- Main housing of a small steering servo. Coordinates start at the centre of the servo's underside, z up, in mm.
- Motor: 17 diameter, 18 long, axis (-10.6, 0), mounting face z 22.2, 4 mm nose, two M1.6 threads at radius 6, 52° and 232°.
- Gear pins, 1.5 diameter, tops at z 28.5: 6.3 long at (-13.78, 2.97) and (-7.09, -1.85), 14 long at (0.8, 0). Gears start at z 23.9, 23.9 and 18.3, each on a 0.2 shim.
- Output gear: 17.28 diameter, axis (11, 0), from z 18.3. Its 6 mm bore bearing spans z 18.4 to 21.9 and loads the case with 355 N.
- Potentiometer below: 11 diameter, face z 15.6, 4 mm bush, screws at (5.8, ±5.2).
- Board: x -1 to 18.7, 16.4 wide, top z 8.6.
- Sealed covers above and below, M2 screws at (±18.1, ±7.6).
- Lead exits at +x.
- Room: 42 x 22.
- 5,000 a year.

Everything has to line up on a few axes, so I mill the case from 6061-T6 bar in two set-ups, from below and above, and anodise it. The 17.1 mm motor bore ends under a 1.5 mm roof, which takes the motor's nose and screws and both short pins. They sit over the motor, so their 1.485 mm press seats can go no deeper. The long pin gets 3.6 mm.

A hollow boss of 5.99 mm carries the output bearing and lets the potentiometer's shaft through. At 355 N its root sees about 37 MPa.

The motor bore leaves 0.45 mm at the hood's side flats and breaks through its end flat as a window, which the top cover encloses. Below, a wide room steps in at z 8.6 to form ledges for the board. A 39 x 18 mm rim at each end locates a cover and its seal. Blind M2 threads from each face let either cover come off alone. Four V grooves run round the outside.

CAD program (CadQuery, mm):

```python
"""Middle case."""

import math
import cadquery as cq

LENGTH = 41
WIDTH = 20
CORNER_R = 1.5
SEAM_Z, SHOULDER_Z, DECK_Z, RECESS_Z, HOOD_Z = 3.9, 17, 18.3, 18.1, 23.7
RIM_L, RIM_W, RIM_R = 39, 18, 0.8
FOOT_Z = 2.6  # lower rim, which locates the bottom cover
RIM_PLAY = 0.05
LEAD_IN = 0.3
THIN_LEAD_IN, PIN_LEAD_IN = 0.15, 0.1  # where the wall takes no more; what enters there is rounded or chamfered too
GROOVE_Z, GROOVE_PITCH, GROOVES, GROOVE_W, GROOVE_FLANK = 7.6, 2.3, 4, 1.2, 60
GROOVE_DEPTH = GROOVE_W / 2 / math.tan(math.radians(GROOVE_FLANK))
HOOD_X, HOOD_R, HOOD_END_X = -10.1, 9.5, -18.45
SCALLOP, SCALLOP_R = 0.6, 18
RECESS_R = 9.1
PINION_RELIEF_R = 2.5
SCREW_X, SCREW_Y = 18.1, 7.6
CASE_SCREWS = [(i * SCREW_X, j * SCREW_Y) for i in (-1, 1) for j in (-1, 1)]
M2 = 2
M2_CORE = 1.6
M2_THREAD = 4.8
M2_DRILLED = 5.6
M16 = 1.6
M16_CLEAR = 1.7
M16_HEAD = 3
M16_LAND = 0.3
HEAD_SEAT_D = 3.2  # counterbores of the motor screws
SEAL_ROOM_H = 0.7
ROOM_X0, ROOM_X1, ROOM_R, ROOM_CORNER = -1.2, 18.9, 2.6, 2
BOARD_ROOM_W, ROOM_W = 16.8, 15.2
LEDGE_Z, PIN_BOSS_Z, CEILING_Z, PIN_BOSS_X = 8.6, 13.6, 15.6, 2.6
WIRE_WAY_W, WIRE_WAY_Z = 8, 5.7
GROMMET_W = 5.4
GROMMET_H = 3.6
BOSS_D, BOSS_Z, PILOT_BORE = 5.99, 21.7, 4.03  # the lower bearing slips on; motor and potentiometer have pilots of 4
GEAR_ROOM = 0.1


class Gear:
    def __init__(self, module, teeth, shift, addendum=1):
        self.pitch_r = module * teeth / 2
        self.tip_r = self.pitch_r + module * (addendum + shift)


SHIFT = 0.4
TOPPED = 0.9
MOTOR_PINION = Gear(0.3, 9, 0.3)
WHEEL_1 = Gear(0.3, 20, -0.3, TOPPED)
SMALL_PINION = Gear(0.3, 10, SHIFT, TOPPED)
WHEEL_2 = Gear(0.3, 45, -SHIFT)
WHEEL_3 = Gear(0.3, 44, -SHIFT)
LONG_PINION = Gear(0.4, 9, SHIFT, TOPPED)
OUTPUT_WHEEL = Gear(0.4, 42, -SHIFT)
PIN_SEAT = 1.485
PIN_TOP_Z = 28.5
LONG_PIN = 14
LOWER_BEARING_INNER_RING_D = 8  # 686
LOWER_SEAT_Z = 18.4
OUTPUT_ROOM_R = OUTPUT_WHEEL.tip_r + 2 * GEAR_ROOM
MOTOR_D = 17
MOTOR_Z = 22.2
MOTOR_PLAY = 0.1
MOTOR_SCREW_R = 6
MOTOR_SCREW_ANGLE = 52
POT_LUG_R = 7.4
POT_LUG_ANGLE = 135


def polar(centre, r, angle):
    return centre[0] + r * math.cos(math.radians(angle)), centre[1] + r * math.sin(math.radians(angle))


def bearing_of(a, b):
    return math.degrees(math.atan2(b[1] - a[1], b[0] - a[0]))


def between(a, to_a, b, to_b):
    """The axis that lies to_a from a and to_b from b, left of the line from a to b."""
    d = math.dist(a, b)
    return polar(a, to_a, bearing_of(a, b) + math.degrees(math.acos((to_a**2 + d**2 - to_b**2) / (2 * to_a * d))))


ORIGIN = (0, 0)
MOTOR_AXIS, OUTPUT_AXIS, AXIS_1_ANGLE = (-10.6, 0), (11, 0), 137
AXIS_3 = polar(OUTPUT_AXIS, OUTPUT_WHEEL.pitch_r + LONG_PINION.pitch_r, 180)
AXIS_1 = polar(MOTOR_AXIS, MOTOR_PINION.pitch_r + WHEEL_1.pitch_r, AXIS_1_ANGLE)
AXIS_2 = between(AXIS_3, WHEEL_3.pitch_r + SMALL_PINION.pitch_r, AXIS_1, SMALL_PINION.pitch_r + WHEEL_2.pitch_r)
PIN_FEET = [(AXIS_1, HOOD_Z), (AXIS_2, HOOD_Z), (AXIS_3, RECESS_Z)]
MOTOR_HOLES = [polar(ORIGIN, MOTOR_SCREW_R, MOTOR_SCREW_ANGLE + a) for a in (0, 180)]
MOTOR_SCREWS = [(MOTOR_AXIS[0] + x, y) for x, y in MOTOR_HOLES]
POT_HOLES = [polar(ORIGIN, POT_LUG_R, a) for a in (-POT_LUG_ANGLE, POT_LUG_ANGLE)]
POT_SCREWS = [(OUTPUT_AXIS[0] + x, y) for x, y in POT_HOLES]


def level(z, axis=ORIGIN):
    return cq.Workplane("XY", origin=(*axis, z))


def lead_in(d, size, axis, z, up=1):
    """The chamfer at the mouth of a hole that goes up (or down, with up=-1) from z."""
    return cq.Workplane(obj=cq.Solid.makeCone(d / 2 + size, d / 2, size, cq.Vector(*axis, z), cq.Vector(0, 0, up)))


def room(x0, width, top_z):
    """A pocket from the foot up, whose corners pass the case screws at the distance ROOM_CORNER."""
    slant = SCREW_X + SCREW_Y - ROOM_CORNER * math.sqrt(2)
    y = width / 2
    half = [(x0, y), (slant - y, y), (ROOM_X1, slant - ROOM_X1)]
    outline = [(px, -py) for px, py in half] + half[::-1]
    return level(FOOT_Z).polyline(outline).close().extrude(top_z - FOOT_Z).edges("|Z").fillet(ROOM_R)


def tapped(d, core, thread, drilled):
    """A blind tapped hole that goes down from z = 0."""
    point = core / 2 / math.tan(math.radians(70))
    return (
        cq.Workplane("XZ")
        .polyline([(0, 0), (0, -drilled - point), (core / 2, -drilled), (core / 2, -thread), (d / 2, -thread), (d / 2, 0)])
        .close()
        .revolve(360, (0, 0, 0), (0, 1, 0))
    )


# body, with a rim at each end that locates a cover
case = level(SEAM_Z).rect(LENGTH, WIDTH).extrude(SHOULDER_Z - SEAM_Z).edges("|Z").fillet(CORNER_R)
case = case.union(level(FOOT_Z).rect(RIM_L, RIM_W).extrude(DECK_Z - FOOT_Z).edges("|Z").fillet(RIM_R))

# four V grooves all round
path = (
    level(GROOVE_Z)
    .moveTo(LENGTH / 2, 0)
    .lineTo(LENGTH / 2, WIDTH / 2 - CORNER_R)
    .tangentArcPoint((-CORNER_R, CORNER_R))
    .lineTo(-LENGTH / 2 + CORNER_R, WIDTH / 2)
    .tangentArcPoint((-CORNER_R, -CORNER_R))
    .lineTo(-LENGTH / 2, -WIDTH / 2 + CORNER_R)
    .tangentArcPoint((CORNER_R, -CORNER_R))
    .lineTo(LENGTH / 2 - CORNER_R, -WIDTH / 2)
    .tangentArcPoint((CORNER_R, CORNER_R))
    .close()
)
groove = (
    cq.Workplane("XZ", origin=(LENGTH / 2, 0, GROOVE_Z))
    .polyline([(-GROOVE_DEPTH, 0), (GROOVE_DEPTH, -GROOVE_W), (GROOVE_DEPTH, GROOVE_W)])
    .close()
    .sweep(path)
)
for k in range(GROOVES):
    case = case.cut(groove.translate((0, 0, k * GROOVE_PITCH)))

# motor hood, a drum with flats on both sides and at its end
hood = (
    level(DECK_Z, (HOOD_X, 0))
    .circle(HOOD_R)
    .extrude(HOOD_Z - DECK_Z)
    .intersect(level(DECK_Z, (HOOD_END_X, 0)).box(LENGTH, RIM_W, HOOD_Z - DECK_Z, centered=(False, True, False)))
)
case = case.union(hood)

# scalloped bevel over its window, and the recess for the last mesh
scallop = cq.Solid.makeCone(
    SCALLOP_R - 1, SCALLOP_R + 1, 2, cq.Vector(HOOD_END_X + SCALLOP - SCALLOP_R, 0, HOOD_Z - 1)
)
case = (
    case.cut(cq.Workplane(obj=scallop))
    .cut(level(RECESS_Z, OUTPUT_AXIS).circle(RECESS_R).extrude(HOOD_Z))
    .cut(level(RECESS_Z, AXIS_3).circle(PINION_RELIEF_R).extrude(HOOD_Z))
)

# eave that shuts the seal in where the cover makes room for the output gear
case = case.union(
    level(SHOULDER_Z + SEAL_ROOM_H, OUTPUT_AXIS)
    .circle(OUTPUT_ROOM_R - RIM_PLAY)
    .extrude(RECESS_Z - SHOULDER_Z - SEAL_ROOM_H)
)

# hollow boss for the lower bearing
case = case.union(
    level(RECESS_Z, OUTPUT_AXIS).circle(LOWER_BEARING_INNER_RING_D / 2).extrude(LOWER_SEAT_Z - RECESS_Z)
).union(
    level(RECESS_Z, OUTPUT_AXIS).circle(BOSS_D / 2).extrude(BOSS_Z - RECESS_Z).faces(">Z").edges().chamfer(LEAD_IN)
)

# motor bore, which breaks through the hood's end as a window
case = case.cut(
    level(FOOT_Z, MOTOR_AXIS).circle((MOTOR_D + MOTOR_PLAY) / 2).extrude(MOTOR_Z - FOOT_Z)
).cut(lead_in(MOTOR_D + MOTOR_PLAY, THIN_LEAD_IN, MOTOR_AXIS, FOOT_Z))

# rooms for the board, on its ledge, and the potentiometer
case = (
    case.cut(room(ROOM_X0, BOARD_ROOM_W, LEDGE_Z))
    .cut(room(ROOM_X0, ROOM_W, PIN_BOSS_Z))
    .cut(room(PIN_BOSS_X, ROOM_W, CEILING_Z))
)

# notches for the motor wires and the grommet
case = case.cut(level(FOOT_Z, (ROOM_X0, 0)).rect(WIRE_WAY_W, WIRE_WAY_W).extrude(WIRE_WAY_Z - FOOT_Z))
half = [(GROMMET_W / 2 + LEAD_IN, FOOT_Z), (GROMMET_W / 2, FOOT_Z + LEAD_IN), (GROMMET_W / 2, FOOT_Z + GROMMET_H)]
case = case.cut(
    cq.Workplane("YZ", origin=(LENGTH / 2, 0, 0))
    .polyline(half + [(-y, z) for y, z in half[::-1]])
    .close()
    .extrude(-GROMMET_W / 2)
)

# holes in the hood and the deck
case = (
    case.copyWorkplane(level(HOOD_Z))
    .pushPoints([MOTOR_AXIS, OUTPUT_AXIS])
    .hole(PILOT_BORE, HOOD_Z - FOOT_Z)
    .pushPoints([AXIS_1, AXIS_2])
    .hole(PIN_SEAT, HOOD_Z - FOOT_Z)
    .pushPoints([AXIS_3])
    .hole(PIN_SEAT, HOOD_Z - PIN_TOP_Z + LONG_PIN)
    .pushPoints(POT_SCREWS)
    .hole(M16, HOOD_Z - FOOT_Z)
    .pushPoints(MOTOR_SCREWS)
    .hole(HEAD_SEAT_D, M16_LAND)
    .copyWorkplane(level(HOOD_Z - M16_LAND))
    .pushPoints(MOTOR_SCREWS)
    .cskHole(M16_CLEAR, M16_HEAD, 90, HOOD_Z - FOOT_Z)
)

# lead-ins of the two pilots and the three pin seats
for axis, z in [(MOTOR_AXIS, MOTOR_Z), (OUTPUT_AXIS, CEILING_Z)]:
    case = case.cut(lead_in(PILOT_BORE, LEAD_IN, axis, z))
for axis, z in PIN_FEET:
    case = case.cut(lead_in(PIN_SEAT, PIN_LEAD_IN, axis, z, up=-1))

# corner threads for both covers
thread_down = tapped(M2, M2_CORE, M2_THREAD, M2_DRILLED)
thread_up = thread_down.rotate((0, 0, 0), (1, 0, 0), 180)
for x, y in CASE_SCREWS:
    case = case.cut(thread_down.translate((x, y, DECK_Z))).cut(thread_up.translate((x, y, FOOT_Z)))

result = case
```
